Index-finger key for a transmitter's round pod. Datum: the pod's axis and the switch's stem, which points straight outward from it. The stem is 3.5 mm thick, its tip is 23.45 mm out, and it moves 0.45 mm in, clicking at 0.25 mm with 3.2 N. The switch's body is 7.5 mm wide, from 4 mm below the stem to 3 mm above, with its face 22.9 mm out. The circuit board under it reaches 5.6 mm below the stem, on a tongue 7.6 mm wide that ends 21.8 mm out. The pod's wall is 24.2 mm out, with an opening at least 11.8 mm wide and 13.2 mm high. Inside it, housing ribs above and below, 1.1 mm thick and centred 5.6 mm to either side of the stem, have slots from 19.4 to 21.2 mm out (21.7 mm below), whose floors are 7.8 mm from the stem's line. The key must always click, must not fall out, and must pass a hard blow to the housing. 200,000 a year.

The switch already has a spring and a click, so the key only has to push it and stay in place. I mould it in ABS as a hollow cap, 11.4 mm wide and 12.8 mm high. It stands 4 mm out of the pod, where a finger finds it.

A 1 mm flange at its back, 15.2 mm high, runs in the slots and can't pass the opening. The upper slot allows 0.8 mm of travel. Inside, a cross of two ribs carries a rubber pad, 4 mm across, 1 mm thick and of 50 Shore A, which is glued to its end and stops 0.05 mm from the stem. This gap and the stem's own travel take up 0.5 mm, and something must give the other 0.3 mm before the flange meets the slots' ends. A cross that reached the stem itself would leave a hard blow to the switch, and not to the housing: it would bear on the stem with 6 mm², which carries 240 N at 40 MPa and gives only about 0.05 mm by then. The pad gives the 0.3 mm at about 30 N or less, and the housing takes the rest. At the click's 3.2 N the pad gives less than 0.2 mm, so the switch clicks within 0.05 + 0.25 + 0.2 = 0.5 mm. The model below is the moulding, without the pad.

The walls are 1.2 mm thick. The lower wall is cut away at the back so that the key drops over the switch and the board. Its outer edges are rounded to 1 mm.

CAD program (build123d, mm):

```python
"""Shoulder button."""

import functools
import math
from build123d import *

DRAFT = 1
PARTING = 21
BUTTON_W = 13
BUTTON_TOP = 34
BUTTON_R = 28.2
BUTTON_BACK = 20.2
BUTTON_FLANGE = 1
BUTTON_TRAVEL = 0.5
BUTTON_LIP = 1.2
BUTTON_WALL = 1.2
BUTTON_PAD_T = 1  # rubber pad, 4 mm across, 50 Shore A, glued to the cross: it gives until the flange meets the slots' ends
TACT_R = 20.3
TACT_TIP = 3.15
TACT_STEM_D = 3.5
TACT_TRAVEL = 0.45


def lean(height, angle=DRAFT):
    return height * math.tan(math.radians(angle))


def block(x, y, z0, z1, width, length, corner, draft=DRAFT):
    """A block with round corners, of that width and length at z0, which narrows by the draft toward z1."""
    less = lean(abs(z1 - z0), draft)
    with BuildPart() as drafted:
        for z, d in ((z0, 0), (z1, less)):
            with BuildSketch(Plane((x, y, z))):
                RectangleRounded(width - 2 * d, length - 2 * d, corner - d)
        loft(ruled=True)
    return drafted.part


BUTTON_H = BUTTON_TOP - PARTING - 0.2


@functools.cache
def make_shoulder_button():
    """Hollow key, trapped by its flange; it drops over the tact switch and only pushes the stem. z points out of the pod from the flange's back, 20.2 mm from the pod's axis, and y up from the stem's line."""
    depth, width, tip = BUTTON_R - BUTTON_BACK, BUTTON_W - 1.6, TACT_R + TACT_TIP + BUTTON_TRAVEL - TACT_TRAVEL - BUTTON_BACK
    room = width - 2 * BUTTON_WALL
    with BuildPart() as button:
        with BuildSketch():
            RectangleRounded(BUTTON_W, BUTTON_H + 2 * BUTTON_LIP, 0.5)
        extrude(amount=BUTTON_FLANGE)
        add(block(0, 0, BUTTON_FLANGE, depth, width, BUTTON_H, 1.5))
        fillet(button.edges().group_by(Axis.Z)[-1], 1)
        add(block(0, 0, 0, depth - BUTTON_WALL, room, BUTTON_H - 2 * BUTTON_WALL, 0.6), mode=Mode.SUBTRACT)
        add(block(0, -BUTTON_H / 2, 0, tip + 0.2, room - 0.4, BUTTON_H / 2, 0.2), mode=Mode.SUBTRACT)  # way for the switch and the board
        for size in ((TACT_STEM_D + 0.5, 1), (1, TACT_STEM_D + 0.5)):  # cross that pushes the stem through its pad, whose face is at tip
            add(block(0, 0, tip + BUTTON_PAD_T, depth - BUTTON_WALL, *size, 0.2, -DRAFT))
    return button.part


result = make_shoulder_button()
```
